- A robot's elbow can fold both ways until the links meet. This piece, one on each side of the upper arm, takes the contact.
- Datum: shoulder axis; z along the upper arm, x across.
- Carried by two 26 mm round bars at (38, 138) and (38, 176).
- Folded one way, the elbow's top arrives 165 mm from the datum, its normal 31° from z toward −x. It is crowned, and falls away by about 14 mm toward the outer end of the room.
- Folded the other way, the forearm's underside arrives 121 mm from the datum, its normal 78° from z toward +x.
- The piece lies on the datum's side of both.
- On one side it also helps at a shoulder stop: a steel face 68 mm out, normal 31° from z toward −x, with the piece beyond it.
- Room along the bars: 11 to 43 mm off the middle plane.
- Loads: 1.4 kN at the elbow's top and at the steel face, 0.5 kN at the forearm.
- Paint mist; 600 a year.

Three faces arrive from three directions, so the outline has three flats with 6 mm radii at their ends: 24 mm long for the elbow, 43 mm for the forearm and 22 mm for the steel face. Seen along the bars, each flat is parallel to the face that it meets.

The elbow's crown meets the plate's inner edge first, so 1.4 kN does not spread over the whole 24 x 25 mm flat. Hard NBR of 90 Shore A is chosen to limit how far it sinks in, which is to be tested. The 25 mm thickness fits the 32 mm of room.

The holes are 25 mm, stretched over the 26 mm bars. The plate needs no fasteners, and the second bar stops it turning. Round the lower bar the outline closes with an 18 mm radius, leaving 5.5 mm of rubber.

Water jet cuts this shape from thick sheet, so 600 a year need no mould. NBR swells in ketones; the plate can be pulled off and replaced when the bars are out.

The part in build123d (millimetres):

```python
"""Fold buffer. Meets the elbow's top, the forearm's underside and the steel face of the shoulder stop.
From the shoulder axis, x is across the upper arm and y along it (the brief's z); z runs along the bars, from one face of the plate"""

import math
from build123d import *

TIES = [(38, 138), (38, 176)]
BUFFER_T, BUFFER_BORE = 25, 25
STOP_BUFFER = [(37.5, 109, 6), (63, 124.3, 6), (*TIES[1], 19), (5, 163, 6)]
FOLD_BUFFER = [(44, 113, 6), STOP_BUFFER[1], (86, 150, 6), (77, 192, 6), (34, 206, 6), (13.5, 194, 6), (*TIES[0], 18)]


def outline(circles, inset=0):
    """A sketch of arcs and their tangents, anticlockwise round circles (x, y, r); a negative r is a hollow."""
    circles = [(Vector(x, y), r - inset) for x, y, r in circles]
    pairs = list(zip(circles, circles[1:] + circles[:1]))
    normals = [math.atan2((b - a).Y, (b - a).X) - math.acos((r - s) / (b - a).length) for (a, r), (b, s) in pairs]
    edges = []
    for k, ((a, r), (b, s)) in enumerate(pairs):
        start = normals[k - 1]
        turn = (normals[k] - start) % math.tau - (math.tau if r < 0 else 0)
        ways = [Vector(math.cos(start + turn * f), math.sin(start + turn * f)) for f in (0, 0.5, 1)]
        edges += [Edge.make_three_point_arc(*(a + w * r for w in ways)), Edge.make_line(a + ways[2] * r, b + ways[2] * s)]
    return Face(Wire(edges))


circles = FOLD_BUFFER

with BuildPart() as pad:
    with BuildSketch():
        add(outline(circles))
        with Locations(*TIES):
            Circle(BUFFER_BORE / 2, mode=Mode.SUBTRACT)
    extrude(amount=BUFFER_T)

result = pad.part
```
